Job: catch a spilt 0.75 litre bottle in the lower cargo bay of a delivery robot, and lift out past the open door for washing, often in a dishwasher. Hot dishes stand in it, and up to 320 N of goods.

Datum is the bay's mouth, at floor level. The bay is 300 wide at the mouth and 293 at the rear, 331 deep, with rear corners of radius 95. The liner's floor rises 0.6 degrees to the rear and meets the walls with a radius of 8. It is thin plastic and should not carry the goods.

They belong on a level metal plate set into it: 250 x 250 with corners of radius 4 at the front and 40 at the rear, centred, its front edge 16 behind the mouth, its top 1 above the datum. Bags 210 high must pass in under a shelf 252 above the datum. 2,000 a year.

Silicone stands hot dishes and the dishwasher, and it bends on its way out past the door. I press it in a closed mould with a 2.5 mm wall.

The rim lies against the liner at the sides and rear, so little runs down beside it. At the mouth it stands free. It stands 16 mm above the datum, which leaves 236 mm under the shelf for the bags. To the brim the tray holds about 900 cm² x 11.8 mm = 1.06 litres, standing level. On a slope it holds less. The robot climbs ramps of 10 degrees, and there at most a wedge of 293 x 13.5 x 72 / 2 mm³ = 0.14 litre stays in; the rest of a bottle runs out over the rim. To catch the whole bottle there too, the rim must rise to 38 mm above the datum, which still leaves 214 mm for the bags.

The sides draw in by 1.0 to 1.3 mm towards the floor, which frees the tray from mould and bay. The bottom edge is rounded with 8 mm to follow the liner.

The liner's floor slopes and the plate is level. A flat pad under the tray, 0.5 mm smaller than the plate all round, makes up the difference, so the goods press mainly on metal. Over the plate the tray's floor is therefore not 2.5 mm thick, but 1.7 mm at the front edge and 4.3 mm at the rear.

CAD program (CadQuery, mm):

```python
"""Drip tray. Holds a litre when level, and lifts out to be washed. Its rim lies against the liner at the sides and rear; the pad under it stands on the metal plate.

The datum, the bay's mouth at floor level, lies at y = -131, z = 465; y points to the rear and z up."""

import math
import cadquery as cq

WALL = 3
LEAST_DRAFT = 0.6
FLOOR_Z = 433
FLOOR_T = 4
FLOOR_TOP = FLOOR_Z + FLOOR_T
MOUTH_Y, BAY_REAR_Y, BAY_HALF, BAY_Z, BAY_CORNER = -131, 201, 155, (465, 902), 100
LEDGE = 5
REAR_LEDGE = 1
DRIP_TRAY_T, DRIP_TRAY_TOP = 2.5, 481
BAY_FLOOR_HALF, BAY_FLOOR_Y, BAY_FLOOR_T = 125, (-115, 135), 4


def tan(degrees):
    return math.tan(math.radians(degrees))


def symmetric(front, rear):
    """The outline of which the corners (x, y, radius) are the right side."""
    (xf, yf, rf), (xr, yr, rr) = front, rear
    return (
        cq.Sketch()
        .polygon([(-xf, yf), (xf, yf), (xr, yr), (-xr, yr), (-xf, yf)])
        .vertices(">Y")
        .fillet(rr)
        .reset()
        .vertices("<Y")
        .fillet(rf)
        .reset()
    )


SILL_H = BAY_Z[0] - WALL - FLOOR_TOP


def bay_plan(g, front, rear, front_corner):
    half = lambda y: BAY_HALF + g - (y - MOUTH_Y) * tan(LEAST_DRAFT)
    return symmetric((half(front), front, front_corner), (half(rear + g), rear + g, BAY_CORNER + g))


def bay_floor_plan(g=0):
    return symmetric((BAY_FLOOR_HALF + g, BAY_FLOOR_Y[0] - g, 4 + g), (BAY_FLOOR_HALF + g, BAY_FLOOR_Y[1] + g, 40 + g))


def drip_tray_form(t):
    def plan(g, z):
        sketch = bay_plan(g - LEDGE, MOUTH_Y + 1 - g, BAY_REAR_Y + LEDGE - REAR_LEDGE, 14 + g)
        return sketch.moved(cq.Location(cq.Vector(0, 0, z)))

    # the floor rises to the rear
    below = (
        cq.Workplane("XY", origin=(0, MOUTH_Y, BAY_Z[0] + t))
        .transformed(rotate=(LEAST_DRAFT, 0, 0))
        .rect(1000, 1000)
        .extrude(-20)
    )
    return (
        cq.Workplane("XY")
        .placeSketch(plan(-1.5 - t, BAY_Z[0] - 2), plan(-t, DRIP_TRAY_TOP + t))
        .loft(ruled=True)
        .cut(below)
        .faces("<Z")
        .edges()
        .fillet(8 - t)
    )


seat = FLOOR_TOP + SILL_H + BAY_FLOOR_T
pad = cq.Workplane("XY", origin=(0, 0, seat)).placeSketch(bay_floor_plan(-0.5)).extrude(DRIP_TRAY_T)
plate = cq.Workplane("XY", origin=(0, 0, FLOOR_TOP)).placeSketch(bay_floor_plan(1)).extrude(seat - FLOOR_TOP)

result = drip_tray_form(0).union(pad).cut(plate).cut(drip_tray_form(DRIP_TRAY_T))
```
